Please design the housing for one motor's power electronics on a drone's arm. It hangs beside the arm in the rotors' downwash, in rain, and passes 13 kW in hover. Cooling comes from that air alone.

Use a datum plane upright and parallel to the arm, 62 from the arm's side. All but the cooling surface must fit between that plane and the arm. Brackets above and below the arm offer M5 screws 28 from the plane, 280 apart along the arm, on faces 150 apart.

Inside go a power module with a 114 x 62 base and two M5 screws 100 apart, its control board, which ends about 29 above the module's seat, and a capacitor of 110 x 70 x 40. Each end takes an M24 power connector and an M12 signal connector. A flat lid with a foam gasket of 2 mm closes the side toward the arm. We need 360 a year.

Heat decides the shape. The module needs solid metal behind it and fins in the air, so the case is milled from a block of 6061. At 360 a year a die-casting tool wouldn't pay.

Fifteen fins, 2 thick and 18 high, stand upright on the outside, along the downwash. They add 15 x 2 x 18 x 150 mm = 0.08 m² of surface. The module sits on a pad 11 thick, while the rest of the floor is 3.

The body is 300 long. Capacitor and module lie end to end, with room at both ends for the connectors' leads. The walls are 2.5 at the sides and 4 at the ends, where the connectors are threaded in. They thicken only at the lid and bracket screws.

Six small pads stand 1.4 above the rim. The lid comes down on them, so the 2 mm gasket is always squeezed by 0.6, however hard the screws are turned. With the lid on, the case stays inside the 62.

The case has to breathe. Without a vent, air shut in at 20 °C and warmed by 40 K gains up to 101 kPa x 40 / 293 = 14 kPa, over 500 N on the lid, which bows between its screws and lets air out past the foam; when rain cools the case, it draws water in. So the end wall on the battery side has an M12 x 1.5 thread for a membrane vent, 34 from the power connector's axis, on the side away from the signal connector.

CAD program (build123d, mm):

```python
"""Inverter case."""

import math
from functools import cache
from build123d import *

ARM_H = 150
CASE_L = 300
CASE_DEPTH = 56
CASE_WALL = 2.5
CASE_END = 4
CASE_FLOOR = 3
CASE_FIN, CASE_FIN_H, CASE_FIN_PITCH, CASE_FINS = 2, 18, 20, 15
MODULE_X = 55
MODULE_Z = 11
MODULE_SCREW = 50
GASKET_SET = 1.4
LID_SCREW = (140, 67)
LID_PAD = 7.5
PLUG_Z = 24
SIGNAL_Y = 34
YOKE_SCREW_Z = 28
PITCH = {3: 0.5, 4: 0.7, 5: 0.8, 6: 1, 8: 1.25, 10: 1.5, 12: 1.75}
TAP_DRILL = {3: 2.5, 4: 3.3, 5: 4.2, 6: 5, 8: 6.8, 10: 8.5, 12: 10.2}
RISING, HANGING, CUT = (Align.CENTER, Align.CENTER, Align.MIN), (Align.CENTER, Align.CENTER, Align.MAX), Mode.SUBTRACT
BOTH = (1, -1)


def facing(at, way, x=None):
    """A place whose +z looks along way."""
    return Location(Plane(at, x_dir=x, z_dir=way))


def spots(points, z=0):
    return [Pos(x, y, z) for x, y in points]


def rounded(points, radii):
    """A line through points, with an arc of the given radius at each corner; 0 leaves it sharp."""
    points, edges = [Vector(p) for p in points], []
    last = points[0]
    for before, corner, after, radius in zip(points, points[1:], points[2:], radii):
        back, on = (before - corner).normalized(), (after - corner).normalized()
        half = math.radians(back.get_angle(on)) / 2
        start, end = corner + back * (radius / math.tan(half)), corner + on * (radius / math.tan(half))
        if (start - last).length > 1e-6:
            edges.append(Edge.make_line(last, start))
        if radius:
            edges.append(Edge.make_three_point_arc(start, corner + (back + on).normalized() * (radius / math.sin(half) - radius), end))
        last = end
    return Wire([*edges, Edge.make_line(last, points[-1])])


def outline(points):
    """A face inside corners (x, y) or (x, y, radius); the first one is sharp."""
    flat = [p[:2] for p in points]
    return Face(rounded([*flat, flat[0]], [p[2] if len(p) > 2 else 0 for p in points[1:]]))


def half_section(points):
    """The face that is revolved about z, from (radius, z) or (radius, z, corner radius)."""
    return Plane.XZ * outline(points)


def holes(d, places, depth):
    """Plain holes, each from its place against that place's +z."""
    with Locations(*places):
        Cylinder(d / 2, depth, align=HANGING, mode=CUT)


def drill_depth(m, depth):
    return depth + 2 * PITCH[m]


def blind_threads(m, places, depth):
    """Tapped holes that end in the drill's point."""
    core, deep = TAP_DRILL[m] / 2, drill_depth(m, depth)
    tool = Solid.revolve(half_section([(0, 0), (m / 2, 0), (m / 2, -depth), (core, -depth), (core, -deep), (0, -deep - 0.6 * core)]), 360, Axis.Z)
    with Locations(*places):
        add(tool, mode=CUT)


LID_SCREWS = [(k * LID_SCREW[0], s * LID_SCREW[1]) for k in (-1, 0, 1) for s in BOTH]
MODULE_SCREWS = [(MODULE_X + s * MODULE_SCREW, 0) for s in BOTH]
CASE_THREADS = [facing((sx * LID_SCREW[0], sy * ARM_H / 2, YOKE_SCREW_Z), (0, sy, 0)) for sx in BOTH for sy in BOTH]
POWER_PLUGS = [facing((s * CASE_L / 2, 0, PLUG_Z), (s, 0, 0), (0, 1, 0)) for s in (-1, 1)]  # battery side, motor side
SIGNAL_PLUGS = [facing((s * CASE_L / 2, SIGNAL_Y, PLUG_Z), (s, 0, 0)) for s in (-1, 1)]  # control, motor sensors
CASE_VENT = facing((-CASE_L / 2, -SIGNAL_Y, PLUG_Z), (-1, 0, 0))  # M12 x 1.5 for a membrane vent, battery side
PLUG_THREAD = 24
CASE_THREAD_DEPTH = 9
MODULE_THREAD_DEPTH = 7.2
LID_Z = CASE_DEPTH + GASKET_SET


def case_opening():
    x, y, boss = CASE_L / 2 - CASE_END, ARM_H / 2 - CASE_WALL, LID_SCREW[1] - 7
    quarter = [(7, boss, 5), (22, y, 9), (LID_SCREW[0] - 22, y, 9), (LID_SCREW[0] - 7, boss, 5), (x, boss - 8, 9)]
    half = quarter + [(a, -b, r) for a, b, r in quarter[::-1]]
    return outline([(0, boss), *half, *[(-a, b, r) for a, b, r in half[::-1]]])


@cache
def make_inverter_case():
    """Upright fins stand in the rotors' downwash; the power module lies on a pad behind them.
    The datum plane is z = 0, at the fins' roots; z runs toward the arm, x along it, and y is upright."""
    with BuildPart() as case:
        with BuildSketch():
            Rectangle(CASE_L, ARM_H)
        extrude(amount=CASE_DEPTH)
        with GridLocations(CASE_FIN_PITCH, 0, CASE_FINS, 1):
            Box(CASE_FIN, ARM_H, CASE_FIN_H, align=HANGING)
        extrude(Pos(0, 0, CASE_FLOOR) * case_opening(), CASE_DEPTH, dir=(0, 0, 1), mode=CUT)
        with BuildSketch():
            with Locations((MODULE_X, 0)):
                RectangleRounded(2 * MODULE_SCREW + 16, 64, 6)
        extrude(amount=MODULE_Z)
        with Locations(*spots(LID_SCREWS, CASE_DEPTH)):
            Cylinder(LID_PAD / 2, GASKET_SET, align=RISING)
        blind_threads(5, spots(MODULE_SCREWS, MODULE_Z), MODULE_THREAD_DEPTH)
        blind_threads(4, spots(LID_SCREWS, LID_Z), CASE_THREAD_DEPTH)
        blind_threads(5, CASE_THREADS, CASE_THREAD_DEPTH)
        holes(PLUG_THREAD, POWER_PLUGS, CASE_END)
        holes(12, [*SIGNAL_PLUGS, CASE_VENT], CASE_END)
    return case.part


result = make_inverter_case()
```
